- Fills the gap between a bank of filters and the hood's right housing, so that fumes cannot pass round the filters. It also carries two position switches.
- Datum: the housing's face, the ledge under the filters and the plane of their fronts.
- The filters' edges stand 112.4 mm from the housing, and up to 2 mm further when pushed aside.
- The rack is 425 mm high and 139 mm deep inside, with 1.2 mm bend radii at its corners. Two lips lie across its front: its own, 12 mm high, at the bottom, and that of the hood's ceiling sheet, 55 mm high, at the top.
- Switches snap into 14 x 30 mm cut-outs in 1.2 mm sheet. Their levers stand 14 mm out, trip at 10 and may be pressed to 3.
- Baffles fill depths 0–44 mm up to 394 mm high. Pre-filter cages fill 91.5–139 mm; lifted out, they reach 367 mm high.
- A 50.8 mm tube for a fire nozzle enters at height 232 mm, depth 70 mm.
- Hot grease and suction; 300 a year.

An L-section closes the gap with one bend: a front plate 109.4 mm wide to the housing, and a side plate running back to the rack's rear wall. Behind it is a dry space for switches and leads. It is 1.2 mm stainless 304, laser cut, folded, welded in and passivated.

The side plate stands 3 mm from the filters' edges. A seated filter thus presses a lever to 3 mm, or to about 5 mm when pushed aside, well past its trip at 10. This slit of 3 to 5 mm lets some fumes past the baffles. Some also pass the pre-filters: their cages lie flat on the rack's rear wall, but the slots for the cages' hooks stay partly open beside them. So the part misses the need that no fumes pass round the filters. Light stainless spring strips must be spot-welded to the side plate, bowed out 6 mm to bear on the edges of baffles and pre-filters, and interrupted at the switches. Whether the filters still slide home past them must be tried.

The baffle's switch sits high, with its cut-out from 367 to 397 mm, above the cages' way out. The pre-filter's switch is at 120 mm, in the middle of the cage's depth.

A 51.2 mm hole takes the nozzle tube with 0.2 mm all round for welding. The front plate's top and bottom edges and the side plate's corners are trimmed by 1.2 mm to clear the rack's bends. The rack's front lips cover the front plate's edges. The side plate's trimmed corners open into the dry space, and the lower front one lies where grease gathers, so grease-tight TIG seams must fill them.

CAD program (OpenSCAD, mm):

```openscad
/*
Right cheek.

x runs to the right from the middle of the hood, with the housing's face at 610. y runs from the ledge up the bank,
which leans 30 degrees. z points out of the filters' fronts, so depths are negative.
*/

$fn = 96;

T = 1.2;
INNER = 610;  // half the width between the side housings
LEVER = 3;  // how far a position switch's pressed lever stands out
LEVER_CUT = [14, 30];  // the switch's cut-out
BANK_Y = 1096;
BANK_Z = 2035;
LEAN = 30;
RACK_H = 425;
RACK_D = 139;
BAFFLE_W = 495;
BAFFLE_H = 394;
BAFFLE_D = 44;
SIDE_PLAY = 2;
SWITCH_Y = 120;
BAFFLE_SWITCH_Y = BAFFLE_H - 12;  // in the upper track, above the cages' way in and out
CAGE_D = 47.5;
PIPE_THREAD = 10;
// bought with both ends threaded
SHORT_NIPPLE_INCHES = 3;
NIPPLE_INCHES = 9.5;
BANK_PIPE_INCHES = 19.5;
FEED_PIPE_INCHES = 24;
TEE = 25;
function span(inches) = 25.4 * inches + 2 * (TEE - PIPE_THREAD);  // from fitting to fitting
FEED_X = 2.5 * span(NIPPLE_INCHES);
FEED_DIP = 51;
WELL_D = 50.8;
TANK_Y = 163;
VALVE_Z = 2520;
RIGHT = [1, 0, 0];

BANK = [0, BANK_Y, BANK_Z];
BANK_UP = [0, -sin(LEAN), cos(LEAN)];
BANK_OUT = [0, -cos(LEAN), -sin(LEAN)];
CHEEK_X = T / 2 + SIDE_PLAY + BAFFLE_W + LEVER;
DIP = [0, cos(FEED_DIP), -sin(FEED_DIP)];
RISE = cross(RIGHT, DIP);
FRONT_FEED = [FEED_X, TANK_Y, VALVE_Z];
RIGHT_LINE = FRONT_FEED + DIP * span(FEED_PIPE_INCHES);
KNEE = RIGHT_LINE + DIP * span(SHORT_NIPPLE_INCHES);
BANK_LINE = KNEE + RISE * span(BANK_PIPE_INCHES);
WELL = [CHEEK_X, (BANK_LINE - BANK) * BANK_UP, (BANK_LINE - BANK) * BANK_OUT];

function arc(center, r, from, to) =
    let (step = sign(to - from) * 360 / $fn)
    [for (a = [from : step : to]) center + r * [cos(a), sin(a)]];

module profile() {
    bend = [CHEEK_X + 2 * T, -2 * T];
    polygon(concat(
        [[INNER, 0]],
        arc(bend, 2 * T, 90, 180),
        [[CHEEK_X, -RACK_D], [CHEEK_X + T, -RACK_D]],
        arc(bend, T, 180, 90),
        [[INNER, -T]]
    ));
}

// Closes the bank beside the filters, from ledge to top, and carries their switches
module cheek() {
    difference() {
        translate([0, RACK_H, 0])
            rotate([90, 0, 0])
                linear_extrude(RACK_H)
                    profile();

        // clear of the rack's bends
        for (y = [0, RACK_H], z = [0, -RACK_D - 2 * T])
            translate([INNER, y, z])
                cube([INNER, 2 * T, 6 * T], center = true);

        // a baffle's lever points up the slope, a pre-filter's to the back
        translate([CHEEK_X, BAFFLE_SWITCH_Y, -BAFFLE_D / 2])
            cube([6, LEVER_CUT[1], LEVER_CUT[0]], center = true);
        translate([CHEEK_X, SWITCH_Y, CAGE_D / 2 - RACK_D])
            cube([6, LEVER_CUT[0], LEVER_CUT[1]], center = true);
    }
}

module well_hole() {
    translate(WELL)
        rotate([0, 90, 0])
            cylinder(d = WELL_D + 0.4, h = 6, center = true);
}

difference() {
    cheek();
    well_hole();
}
```
